The owner opens this cover with one finger to lift out a dust bin, and it should then stay open by itself. It is the rear part of a flush disc on a floor robot: radius 145 mm, top at z 78, 1 mm behind a fixed plate whose edge is at y 66 and whose underside is at z 75.6. Origin on the floor under the wheel axle, y forward.

It lies on a deck at z 74.4. The deck has two upward-open saddles, 3.8 mm wide, for pivots at (±86.5, 78.5), z 73; each has a slot 18.6 mm wide from y 59.5 to 83.5, with room for a hinge arm below it down to z 53. The fixed plate closes the saddles. Magnets of 6 x 2 mm lie flush in the deck at (±14, −126). A finger notch, sunk to z 71.5, reaches under the cover's rear edge as far as y −138. The bin's opening spans x ±84, y −77 to −11, its handle reaches z 74.7, and the ears that hold the handle z 75. With the robot upside down the bin presses with 3 N at y −43, and the cover must stay shut. We make 100,000 a year.

The pivots lie 13.5 mm ahead of the lid's edge, under a plate that doesn't move. So two goosenecks, 18 mm wide and 4 mm thick, dip under that plate's edge and swing up round it. At 93 degrees their heels meet the plate, and the lid leans past upright and stays.

It is moulded in ABS, 2.4 mm thick. Ribs are 1.2 mm, half of that, to keep sink marks off the top. The necks can't be so thin: their roots are 4.4 mm thick, and each will leave a shallow mark beside the seam. The top therefore needs a fine matt texture to mask them, to be judged on the first mouldings. The ribs frame the bin's opening from outside, so the handle and its ears have the full height up to z 75.6. A round rib at radius 137.2 mm stands on the deck.

Two magnets sit in rings over those in the deck, 0.2 mm apart. Upside down they must hold (3 x 121 + 1.4 x 107) / 204 = 2.5 N together, with 1.4 N for the lid itself. The gate is on the rear edge, and the mould's parting steps down round the necks.

The model, in CadQuery:

```python
"""Lid."""

import math
import cadquery as cq

SIDES = (1, -1)  # right, left
DRAFT = 0.6
FAR = 200  # beyond every piece


def polar(radius, angle, at=(0, 0)):
    return (at[0] + radius * math.cos(math.radians(angle)), at[1] + radius * math.sin(math.radians(angle)))


def both(*spots):
    """Spots on the right, then their twins on the left."""
    return [(side * x, y) for side in SIDES for x, y in spots]


TOP_Z = 78
PLATE_R, PLATE_Z, PLATE_RIB_R = 145, 75.6, 137.2
SEAM_Y, SEAM = 65.5, 1
DECK_TOP = 74.4
HINGE_X = 86.5
HINGE_Y = 78.5
HINGE_Z = 73
HINGE_W = 18
HINGE_PIN = 3.5
NECK_T = 4
LID_OPEN = 93
MAGNET, LID_MAGNETS = (6, 2), both((14, -126))  # two pairs keep the lid shut on a full bin at 4 g


def top_plate():
    """The part of the top disc behind the seam, with the rib that it stands on."""
    edge = SEAM_Y - SEAM / 2
    half = math.sqrt(PLATE_R**2 - edge**2)
    plate = (
        cq.Workplane("XY", origin=(0, 0, PLATE_Z))
        .moveTo(-half, edge)
        .threePointArc((0, -PLATE_R), (half, edge))
        .close()
        .extrude(TOP_Z - PLATE_Z)
        .faces(">Z")
        .edges()
        .chamfer(0.5)
    )
    ahead = cq.Workplane("XY").box(2 * FAR, FAR, FAR, centered=(True, False, True)).translate((0, edge - 2, PLATE_Z))
    rib = (
        cq.Workplane("XY", origin=(0, 0, DECK_TOP))
        .circle(PLATE_RIB_R)
        .circle(PLATE_RIB_R - 1.2)
        .extrude(PLATE_Z - DECK_TOP)
        .cut(ahead)
    )
    return plate.union(rib)


def gooseneck():
    """The lid's hinge arm, centred on x = 0. At full opening its heel meets the front plate."""
    pivot, edge = (HINGE_Y, HINGE_Z), SEAM_Y - SEAM / 2
    inner, down = HINGE_Y - edge, 180 + LID_OPEN
    outer, hub = inner + NECK_T, HINGE_PIN / 2
    meets = down - math.degrees(math.atan2(PLATE_Z - HINGE_Z, inner - SEAM))
    heel, toe = polar(math.hypot(PLATE_Z - HINGE_Z, inner - SEAM), meets, pivot), polar(inner, meets, pivot)
    neck = (
        cq.Workplane("YZ")
        .moveTo(*polar(inner, 185, pivot))
        .threePointArc(polar(inner, 220, pivot), toe)
        .lineTo(*heel)
        .lineTo(*polar(hub, 180, pivot))
        .threePointArc(polar(hub, 90, pivot), polar(hub, 0, pivot))
        .lineTo(*polar(outer, down + 5, pivot))
        .threePointArc(polar(outer, 230, pivot), polar(outer, 185, pivot))
        .lineTo(edge - NECK_T - 0.4, PLATE_Z)
        .lineTo(edge, PLATE_Z)
        .close()
        .extrude(HINGE_W, both=True)
    )
    # the sides draw in downward by the draft; the arm is HINGE_W wide at the height foot
    foot, low, high = HINGE_Z - HINGE_PIN, HINGE_Z - 25, TOP_Z + 2
    slope = math.tan(math.radians(DRAFT))
    x_low, x_high = HINGE_W / 2 + (low - foot) * slope, HINGE_W / 2 + (high - foot) * slope
    sides = (
        cq.Workplane("XZ")
        .polyline([(-x_low, low), (x_low, low), (x_high, high), (-x_high, high)])
        .close()
        .extrude(FAR, both=True)
    )
    return neck.intersect(sides)


lid = top_plate()

# hinges, ribs and magnet seats
neck = gooseneck()
pin = cq.Workplane("YZ").center(HINGE_Y, HINGE_Z).circle(HINGE_PIN / 2).extrude(HINGE_W / 2 + 3, both=True)
for side in SIDES:
    x = side * HINGE_X
    lid = lid.union(neck.translate((x, 0, 0))).union(pin.translate((x, 0, 0)))

ribs = cq.Workplane("XY", origin=(0, 0, DECK_TOP + 0.3))
rib_h = PLATE_Z - DECK_TOP - 0.3
lid = lid.union(ribs.pushPoints([(-HINGE_X, -21), (HINGE_X, -21)]).rect(1.2, 166).extrude(rib_h))
for y in (-90, 10, 56):
    lid = lid.union(ribs.center(0, y).rect(2 * HINGE_X, 1.2).extrude(rib_h))

seats = (
    cq.Workplane("XY", origin=(0, 0, DECK_TOP + 0.2))
    .pushPoints(LID_MAGNETS)
    .circle((MAGNET[0] + 2.6) / 2)
    .extrude(PLATE_Z - DECK_TOP - 0.2)
)
pockets = (
    cq.Workplane("XY", origin=(0, 0, DECK_TOP))
    .pushPoints(LID_MAGNETS)
    .circle((MAGNET[0] + 0.1) / 2)
    .extrude(0.2 + MAGNET[1])
)
lid = lid.union(seats).cut(pockets)

result = lid
```
